- Holds a plate that carries swivel castors at a fixed height above the bottom deck of a small indoor robot.
- Datum: the deck's top face. The deck is 6.35 mm steel with an M6 thread on the post's axis.
- The castor plate's underside is 64.65 mm above the datum. The plate is 7.94 thick, with a 6.6 hole on the same axis.
- At the tightest place the deck ends 10 mm from the axis, and a castor swivels beyond that edge.
- The castors push the plate up, away from the deck: about 220 N at one post, and more for a moment at a floor joint. The joint must not open.
- Three or four posts share a plate, so their lengths must agree.
- Floors are wet-mopped.
- 840 a year.

The castors try to lift the plate off the deck, so the post works as a clamped spacer: one long M6 screw runs through it into the deck's thread, and its preload keeps the joint shut. That needs only a plain 6.6 mm bore, with no threads in the post.

I take 15.875 mm aluminium bar as it comes. On the tightest seat its 7.9 mm radius leaves 2 mm to the deck's edge. Inside the 0.5 mm chamfers each end bears on about 140 mm². A preload of 6 kN puts 43 MPa there, well within 6061-T6, and far exceeds the 220 N of lift.

The bar is sawn and then faced to 64.65 mm, the one size that matters. The bore is nearly ten diameters long, so it is drilled halfway from each end. Aluminium needs no plating against mop water.

The part in build123d (millimetres):

```python
"""Bridge post."""

from build123d import *

DECK_T = 6.35
CLEAR = {3: 3.4, 4: 4.5, 5: 5.5, 6: 6.6, 8: 9}
BREAK = 0.5
DECK_Z = 29
POST_D = 15.875
DECK_TOP = DECK_Z + DECK_T
CASTOR_H = 100
BRIDGE_POST_L = CASTOR_H - DECK_TOP
LOW = (Align.CENTER, Align.CENTER, Align.MIN)

with BuildPart() as bar:
    Cylinder(POST_D / 2, BRIDGE_POST_L, align=LOW)
    chamfer(bar.edges().filter_by(GeomType.CIRCLE), BREAK)
    Hole(CLEAR[6] / 2)

result = bar.part
```
